This part carries a 2.2 kg braking resistor on a wall, with heights taken from the cover's underside, widths from the centre line and depths from the wall: M5 wall screws sit at ±37, heights -11 and 319, and the cover's lips, 50.3 to each side, take M5 screws at heights 10.5 and 334.5, depth 22. It holds M4 studs for the heating element at ±24, height 318.5, and ±14, height 23.5, M3 threads for terminal blocks at ±30, heights 70 and 80, M3 studs for a switch at ±12, height 262, two M4 earth studs, and M20 and M12 cable glands entering from below. A 60 mm wide notch at the rear of the cover's top must be closed to a 12 mm finger, two stops behind the cover's top, at depth 16 and heights 335.5 to 338.5, must meet an edge of this part, leads must be tied along both sides, and 2,000 are needed a year.

One sheet can do all of this if each support is a flange of it. I take 1.5 mm galvanised steel, turret punched and bent on a brake, with holes for pressed-in studs and standoffs so that no thread is cut in thin sheet.

- The lower wall slots are open, so the plate drops over screws already in the wall.
- Four ears stand 0.2 mm inside the cover's lips. Their noses bend inward by 20 degrees to lead the cover on.
- A shelf 56 mm wide, bent forward between the feet, has holes of 20.3 and 12.3 mm for the glands.
- A 76 mm lip at the top lies under the cover's notch and overlaps it on both sides.
- Side flanges 14 mm deep stiffen the long face.
- Three punched bridges on each side, 5 mm wide and 4 mm high, take the cable ties without extra parts.

CAD program (CadQuery, mm):

```python
"""Back plate; y counts from the cover's front, so the wall is at y = 100."""

from math import cos, radians, sin, tan
import cadquery as cq

SIDES = (-1, 1)
M3 = 3
M4 = 4
M5_HOLE = 5.5
M3_STANDOFF = 4.2
M5_STANDOFF = 7.1
WIDTH, HEIGHT, DEPTH, COVER_T = 105, 345, 93, 1
LIP_GAP = 0.2
LIP_X = WIDTH / 2 - COVER_T - LIP_GAP
REAR_LIP_Y = 84
STOP_GAP = 0.3
SCREW_Y = 78
SCREW_EDGE = 10.5
SCREW_ZS = (SCREW_EDGE, HEIGHT - SCREW_EDGE)
WALL_Y, PLATE_T, PLATE_W, PLATE_TOP = 100, 1.5, 91, 337
PLATE_Y = WALL_Y - PLATE_T
FOOT, FOOT_CHAMFER = 19, 5
FIX_X, FIX_LOW = 37, -11  # open slots for M5 wall screws, ISO 273 medium
FIX_HIGH, FIX_SLOT = 319, 9  # upper pair of the 74 x 330 pattern
FLANGE_X = LIP_X - COVER_T - LIP_GAP
FLANGE, FLANGE_ZS = 14, (44, 301)  # stiffening flanges
EAR_W, EAR_Y, EAR_ROOT_Z = 16, 68, 324  # ears for the cover's screws
EAR_TOP, STOP_Y = HEIGHT - 1.6, DEPTH + STOP_GAP  # the loose cover hangs on the upper ears and leans on the lower ones' heels
LEAD_IN, LEAD_ANGLE = 8, 20  # the ears' noses are bent inward
EAR_TIP = EAR_Y - LEAD_IN
FLANGE_PATCHES = [(EAR_TIP, WALL_Y, SCREW_EDGE - EAR_W / 2, SCREW_EDGE + EAR_W / 2),  # y from, to, z from, to
                  (WALL_Y - FLANGE, WALL_Y, *FLANGE_ZS),
                  (EAR_TIP, WALL_Y, EAR_ROOT_Z, PLATE_TOP),
                  (EAR_TIP, SCREW_Y + EAR_W / 2, PLATE_TOP, EAR_TOP),
                  (STOP_Y, WALL_Y, 0, SCREW_EDGE)]
SHELF_W, SHELF_Y, SHELF_Z, RELIEF = 56, 56, 6, 2  # gland shelf, bent up between the feet
RELIEF_Z = SHELF_Z + 3 * PLATE_T
GUARD_W, GUARD_Y = 76, REAR_LIP_Y + STOP_GAP  # lip that closes the top's notch and meets the cover's stops
GUARD_Z = PLATE_TOP - 3 * PLATE_T
GLANDS, GLAND_PLAY = {12: (-19, 82), 20: (15, 70)}, 0.3  # EN 62444 M12 for the switch's cable, M20 for 0.6/1 kV 3 x 2.5 mm2
BRIDGE_L, BRIDGE_W, BRIDGE_H, BRIDGE_X, BRIDGE_ZS = 22, 5, 4, 36.5, (145, 190, 235)  # for the leads' ties
EARTH_X, EARTH_Z = 32, 26  # M4 studs: right for the supply's DIN 46234 earth lug, left for the cover's lead
CORE_L = 265
CAP_H = 10
MICA_T = 0.5
TOP_SEAT = 327
CORE_Z = TOP_SEAT - MICA_T - CAP_H - CORE_L / 2
BOTTOM_SEAT = 2 * CORE_Z - TOP_SEAT
TOP_STUDS = [(s * 24, -8.5) for s in SIDES]
BOTTOM_STUDS = [(s * 14, -17.5) for s in SIDES]
STUDS = [(x, TOP_SEAT + z) for x, z in TOP_STUDS] + [(x, BOTTOM_SEAT + z) for x, z in BOTTOM_STUDS]
BLOCK_X = 30
BLOCK_Z = 75
BLOCK_FIX = 5
BLOCK_SCREWS = [(s * BLOCK_X, BLOCK_Z + e * BLOCK_FIX) for s in SIDES for e in SIDES]
SWITCH_Z = 262
SWITCH_PITCH = 24
SPACERS = [(s * SWITCH_PITCH / 2, SWITCH_Z) for s in SIDES]


def folded(plane, t, *corners):
    """Section of a bent sheet, from its outside corners taken anticlockwise."""
    points = [cq.Vector(*corner) for corner in corners]
    legs = [(b - a).normalized() for a, b in zip(points, points[1:])]
    outward = [cq.Vector(leg.y, -leg.x) for leg in legs]
    bends = []
    for corner, a, b in zip(points[1:], outward, outward[1:]):
        centre = corner - (a + b) * (2 * t / (1 + a.dot(b)))
        bends.append((centre, (a, (a + b).normalized(), b)))

    section = cq.Workplane(plane).moveTo(*corners[0])
    for centre, ways in bends:
        start, middle, end = [(centre + way * (2 * t)).toTuple()[:2] for way in ways]
        section = section.lineTo(*start).threePointArc(middle, end)
    section = section.lineTo(*corners[-1])
    section = section.lineTo(*(points[-1] - outward[-1] * t).toTuple()[:2])
    for centre, ways in reversed(bends):
        start, middle, end = [(centre + way * t).toTuple()[:2] for way in reversed(ways)]
        section = section.lineTo(*start).threePointArc(middle, end)
    return section.lineTo(*(points[0] - outward[0] * t).toTuple()[:2]).close()


def bridge(y, length):
    """Trapezoidal block with its long side at y."""
    z = length / 2
    return (
        cq.Workplane("YZ")
        .polyline([(y, -z), (y, z), (y - BRIDGE_H, z - BRIDGE_H), (y - BRIDGE_H, BRIDGE_H - z)])
        .close()
        .extrude(BRIDGE_W / 2, both=True)
    )


x, gap, top_gap, mitre = PLATE_W / 2, SHELF_W / 2 + RELIEF, GUARD_W / 2 + RELIEF, PLATE_T * tan(radians(45 / 2))
nose = (FLANGE_X - LEAD_IN * sin(radians(LEAD_ANGLE)), EAR_Y - LEAD_IN * cos(radians(LEAD_ANGLE)))

outline = cq.Workplane("XY")
for y0, y1, z0, z1 in FLANGE_PATCHES:
    outline = outline.union(
        cq.Workplane("XY").box(FLANGE_X, y1 - y0, z1 - z0, centered=False).translate((0, y0, z0))
    )
flange = (
    folded("XY", PLATE_T, nose, (FLANGE_X, EAR_Y), (FLANGE_X, WALL_Y), (x - PLATE_T, WALL_Y))
    .extrude(HEIGHT)
    .intersect(outline)
    .cut(
        cq.Workplane("YZ")
        .pushPoints([(SCREW_Y, z) for z in SCREW_ZS])
        .circle(M5_STANDOFF / 2)
        .extrude(FLANGE_X + 1)
    )
)

half = [
    (gap, RELIEF_Z),
    (gap, -FOOT),
    (x - FOOT_CHAMFER, -FOOT),
    (x, FOOT_CHAMFER - FOOT),
    (x, PLATE_TOP),
    (top_gap, PLATE_TOP),
    (top_gap, GUARD_Z),
]
plate = (
    cq.Workplane("XZ", origin=(0, WALL_Y, 0))
    .polyline(half + [(-u, v) for u, v in reversed(half)])
    .close()
    .extrude(PLATE_T)
    .pushPoints([(s * FIX_X, -FOOT) for s in SIDES])
    .slot2D(2 * (FIX_LOW + FOOT) + M5_HOLE, M5_HOLE, 90)
    .cutThruAll()
    .pushPoints([(s * FIX_X, FIX_HIGH) for s in SIDES])
    .slot2D(FIX_SLOT, M5_HOLE, 90)
    .cutThruAll()
    .pushPoints(STUDS + [(s * EARTH_X, EARTH_Z) for s in SIDES])
    .circle(M4 / 2)
    .cutThruAll()
    .pushPoints(SPACERS)
    .circle(M3 / 2)
    .cutThruAll()
    .pushPoints(BLOCK_SCREWS)
    .circle(M3_STANDOFF / 2)
    .cutThruAll()
)
plate = plate.union(flange).union(flange.mirror("YZ"))

# finger guard
plate = plate.union(
    folded("YZ", PLATE_T, (WALL_Y, GUARD_Z), (WALL_Y, PLATE_TOP), (GUARD_Y, PLATE_TOP))
    .extrude(GUARD_W / 2, both=True)
)

# gland shelf
plate = plate.union(
    folded("YZ", PLATE_T, (SHELF_Y, SHELF_Z), (WALL_Y, SHELF_Z), (WALL_Y, RELIEF_Z))
    .extrude(SHELF_W / 2, both=True)
)
for d, place in GLANDS.items():
    plate = plate.cut(
        cq.Workplane("XY", origin=(*place, SHELF_Z)).circle((d + GLAND_PLAY) / 2).extrude(PLATE_T)
    )

# tie bridges
for s in SIDES:
    for z in BRIDGE_ZS:
        place = (s * BRIDGE_X, 0, z)
        plate = plate.union(bridge(PLATE_Y, BRIDGE_L + mitre).translate(place))
        plate = plate.cut(bridge(WALL_Y, BRIDGE_L - mitre).translate(place))

result = plate
```
